The dust tray of a robot vacuum slides sideways into a tunnel in its sole. Datum: robot centre, sole plane; x towards the exit, y forwards, z up; mm.

- Tunnel: 51 wide at the sole, 50.5 at its roof (z 28.1); closed end x −72.3. At the exit the tray completes the robot's rim, radius 135.
- Eight lugs carry it: tops z 22.35, inner faces y ±23, length 18, at x −54, 8, 78, 114.
- Lid: rests at z 24. Skirt 41.5 wide, down to z 15. Barbs 8 long at x −40 and 94 reach y ±21.5 and catch at z 19.7. A 1.6 slot at x −54, +y side, must locate it.
- Floor blade, 100 x 1.2, at y 0.5, threaded from above; suction enters ahead of it.
- Air: 1.2 l/s, at 3 m/s or more where it enters the bin. 50 ml of dust must not fall back.
- Pulled out by finger, up to 20 N.
- 200,000 a year.

The tray is bin, suction mouth and part of the robot's outside in one, so I mould it in ABS. Two slides form the grooves under its flanges and the windows for the lid's barbs.

The bin is 45.2 mm wide and passes between the lugs with just over 0.5 mm a side. Flanges 49.8 mm wide bear on the lugs by 1.9 mm. Their nose is ramped by 0.8 mm over 4 mm, so that the tray finds the lugs.

The mouth starts at 87 x 17 mm and narrows to a slot of 80 x 4 mm, where 1.2 l/s run at 3.8 m/s. The slot's lip stands at 11.5 mm, and about 65 ml of the bin lie below it, so settled dust stays in.

The blade's slit is 100.6 x 1.3 mm and flares on the inside, where the blade is threaded in. A small upright key on one side enters the lid's slot. The fascia follows the 135 mm rim and has a notch for a finger.

The part in CadQuery (millimetres):

```python
"""Dust tray."""

import math

import cadquery as cq

THIN = 1.6
RIB = 1.2
SKIN = 1.8
FINE_DRAFT = 0.5
FLARE_H = 1  # of the slit through which the scraper, the floor blade, is threaded
CASE_R = 135
TUNNEL_END, TUNNEL_W, TUNNEL_R, TRAY_GAP = -72.3, 51, 4, 0.5
TRAY_H, TRAY_INSET, BIN_END = 24, 2.4, 118
TRAY_END, TRAY_W = TUNNEL_END + TRAY_GAP, TUNNEL_W - 2 * TRAY_GAP
BIN_W = TRAY_W - 2 * TRAY_INSET
LID_Z = TRAY_H + THIN
PAD_H = 1.2
LID_SIDE_GAP = 0.25
KEY_X = -54
GASKET_T = 3
GASKET_SQUEEZE = 0.9
GASKET_SEAT = 0.8
TUNNEL_H = LID_Z + PAD_H + GASKET_T - GASKET_SQUEEZE - GASKET_SEAT
RAMP_L = 4
NOSE_RAMP_H = 0.8
LID_CATCH_XS = (-40, 94)
LID_CATCH_L = 8
LID_CATCH_Z = 19.7
MOUTH_Y, MOUTH_L, MOUTH_W, FUNNEL_H = 11.2, 87, 17, 4.5
THROAT_L, THROAT_W, THROAT_H = 80, 10, 11.5
NOZZLE_W, NOZZLE_Z = 4, 10.5  # the throat's front wall leans back to a slot, in which the air runs at 3.8 m/s
NOZZLE_Y = MOUTH_Y - (THROAT_W - NOZZLE_W) / 2
SCRAPER_Y, SCRAPER_L, SCRAPER_T = 0.5, 100, 1.2
FASCIA_R = 1.2
SKIRT_Y = BIN_W / 2 - THIN - LID_SIDE_GAP


def pads(w, l, z0, z1, *spots, draft=FINE_DRAFT):
    """Rectangular blocks from height z0 to z1, w along x and l along y, narrowing by the mould's draft."""
    return cq.Workplane("XY", origin=(0, 0, z0)).pushPoints(spots).rect(w, l).extrude(z1 - z0, taper=draft)


def span(x0, x1, l, z, r):
    """Rounded rectangle from x0 to x1 at height z."""
    outline = cq.Sketch().rect(x1 - x0, l).vertices().fillet(r)
    return cq.Workplane("XY", origin=((x0 + x1) / 2, 0, z)).placeSketch(outline)


def bin_outline(inset, z):
    """The bin's outside, less inset."""
    return span(TRAY_END + inset, BIN_END - inset, BIN_W - 2 * inset, z, max(3.5 - inset, 0.8))


def face(z):
    """The tray's face at height z, its far end round like the case."""
    r, side = TUNNEL_R - TRAY_GAP, TRAY_W / 2
    corner_y = side - FASCIA_R
    corner_x = math.sqrt((CASE_R - FASCIA_R) ** 2 - corner_y**2)
    k = CASE_R / (CASE_R - FASCIA_R)
    return (
        cq.Workplane("XY", origin=(0, 0, z))
        .moveTo(TRAY_END + r, -side)
        .lineTo(corner_x, -side)
        .tangentArcPoint((k * corner_x, -k * corner_y), relative=False)
        .tangentArcPoint((k * corner_x, k * corner_y), relative=False)
        .tangentArcPoint((corner_x, side), relative=False)
        .lineTo(TRAY_END + r, side)
        .tangentArcPoint((TRAY_END, side - r), relative=False)
        .lineTo(TRAY_END, r - side)
        .tangentArcPoint((TRAY_END + r, -side), relative=False)
        .close()
    )


def funnel(z=0, flare=0, wall=0, lift=0):
    """The suction mouth, and its throat that narrows to the nozzle."""
    throat_z, nozzle_z = FUNNEL_H + lift, NOZZLE_Z + lift
    nozzle_l, nozzle_w, nozzle_y = THROAT_L + wall - 0.2, NOZZLE_W + wall, NOZZLE_Y + 0.1
    mouth = (
        cq.Workplane("XY", origin=(0, MOUTH_Y, z))
        .rect(MOUTH_L + flare, MOUTH_W + flare)
        .workplane(offset=throat_z - z)
        .rect(THROAT_L + wall, THROAT_W + wall)
        .workplane(offset=nozzle_z - throat_z)
        .center(0, nozzle_y - MOUTH_Y)
        .rect(nozzle_l, nozzle_w)
        .loft(ruled=True)
    )
    return mouth.union(pads(nozzle_l, nozzle_w, nozzle_z, THROAT_H, (0, nozzle_y)))


# Face, and the fascia that follows the rim
fascia_h, fascia_draft = TUNNEL_H - 0.4 - SKIN, 0.75
rim_r = CASE_R - 2.5
rim = cq.Solid.makeCone(
    rim_r, rim_r + fascia_h * math.tan(math.radians(fascia_draft)), fascia_h, pnt=cq.Vector(0, 0, SKIN)
)
fascia = (
    face(SKIN)
    .extrude(fascia_h, taper=fascia_draft)
    .cut(cq.Workplane(obj=rim).rotate((0, 0, 0), (0, 0, 1), 180))
)
tray = face(0).extrude(SKIN).union(fascia)

# Bin, its side walls run on to the fascia, the flanges that ride on the lugs, and the key for the lid
tray = tray.union(bin_outline(0, SKIN).extrude(TRAY_H - SKIN, taper=FINE_DRAFT))
wall_x0, wall_x1, wall_y = BIN_END - 5, CASE_R - 3.5, (BIN_W - SKIN) / 2
wall_x = (wall_x0 + wall_x1) / 2
tray = tray.union(pads(wall_x1 - wall_x0, SKIN, SKIN, TRAY_H, (wall_x, wall_y), (wall_x, -wall_y)))

flange_z = TRAY_H - THIN
nose_ramp = (
    cq.Workplane("XZ")
    .polyline(
        [
            (TRAY_END - RAMP_L, flange_z),
            (TRAY_END + RAMP_L, flange_z),
            (TRAY_END - RAMP_L, flange_z + 2 * NOSE_RAMP_H),
        ]
    )
    .close()
    .extrude(TRAY_W, both=True)
)
flanges = (
    span(TRAY_END + 0.25, BIN_END - 2, TRAY_W - 0.2, flange_z, TUNNEL_R - TRAY_GAP)
    .extrude(THIN)
    .cut(nose_ramp)
)
bin_room = bin_outline(THIN, TRAY_H).extrude(SKIN - TRAY_H, taper=FINE_DRAFT)
tray = tray.union(flanges).cut(bin_room)
tray = tray.union(pads(RIB + 0.3, 2.6, SKIN, TRAY_H - 1.3, (KEY_X, SKIRT_Y - 0.3)))

# Finger notch in the fascia
notch_bottom = 26 / 2 - 30 * math.tan(math.radians(5))
notch = (
    cq.Workplane("YZ", origin=(BIN_END + 5, 0, TUNNEL_H))
    .polyline([(-notch_bottom, -15), (notch_bottom, -15), (13, 15), (-13, 15)])
    .close()
    .extrude(15)
    .edges("|X and <Z")
    .fillet(6)
)
tray = tray.cut(notch)

# Funnel, and the nozzle that keeps the dust from falling back
tray = tray.union(funnel(SKIN, 0.8, 2 * THIN, 0.4)).cut(funnel())

# Slit for the scraper with its lead-in, windows for the lid's barbs
tray = tray.cut(pads(SCRAPER_L + 0.6, SCRAPER_T + 0.1, 0, SKIN, (0, SCRAPER_Y), draft=0))
tray = tray.cut(pads(SCRAPER_L + 1.6, SCRAPER_T + 1.1, SKIN, SKIN - FLARE_H, (0, SCRAPER_Y), draft=30))
catches = [(x, way * BIN_W / 2) for x in LID_CATCH_XS for way in (-1, 1)]
tray = tray.cut(pads(LID_CATCH_L + 2, 5, LID_CATCH_Z - 3, LID_CATCH_Z, *catches, draft=0))

result = tray
```
